Incubator users sometimes feed a probe of their own into the chamber through a port at the back. Its plug is 25 mm across. When the port isn't in use, a small cover closes the plastic box round it; that cover is your part, 2,000 a year.

The box has a flange 90 mm wide and 150 mm high, flat against the cabinet's rear, and an opening 65 x 85 mm in its middle. Two M4 screws with 8 mm heads, 60 mm above and below the centre, pass through your cover and the flange into the cabinet. They should stay in place when the cover comes off, since they hold the box too.

The box already separates the port from all electrics. Its silicone plug ends 46 mm inside the cover. Behind the flange there are 28 mm to the room's wall. The cover carries only its own weight, in dry room air.

The cover has to come off for a 25 mm plug while its screws stay in. So it hangs on two keyholes. Loosen the screws, lift the cover 7 mm, and the 8 mm heads pass through 9 mm eyes. In use the screws sit at the upper ends of 4.4 mm slots, so the cover's weight keeps it there even before they are tightened.

It is a flat plate, 90 x 150 x 1 mm, the size of the box's flange, with 4 mm corners. Galvanised steel, laser cut, needs no fold for so small a load and no paint in a dry room.

Seven slots, 5 x 30 mm, lie over the upper half of the box's opening. With the box behind them they expose no live part.

One weakness remains. The slots are closed at both ends, so a probe's lead can't be slipped in past its plug. While a probe is in use, the cover stays off or has to be cut.

The model, in CadQuery:

```python
"""Port cover."""

import cadquery as cq

SHEET = 1
VENT_SLOT = (30, 5)
KEYHOLE_DROP = 7
PORT_COVER = (90, 150)
PORT_PITCH = 120


def keyhole(slot, eye):
    """A slot that ends at the origin, over its eye."""
    hole = (
        cq.Workplane("XY")
        .center(0, -KEYHOLE_DROP / 2)
        .slot2D(KEYHOLE_DROP + slot, slot, 90)
        .extrude(SHEET)
    )
    round_eye = (
        cq.Workplane("XY")
        .center(0, -KEYHOLE_DROP)
        .circle(eye / 2)
        .extrude(SHEET)
    )
    return hole.union(round_eye)


cover = cq.Workplane("XY").rect(*PORT_COVER).extrude(SHEET).edges("|Z").fillet(4)

for y in (-PORT_PITCH / 2, PORT_PITCH / 2):
    cover = cover.cut(keyhole(4.4, 9).translate((0, y, 0)))

vents = (
    cq.Workplane("XY")
    .center(0, 25)
    .rarray(10, 1, 7, 1)
    .slot2D(*VENT_SLOT, 90)
    .extrude(SHEET)
)

result = cover.cut(vents)
```
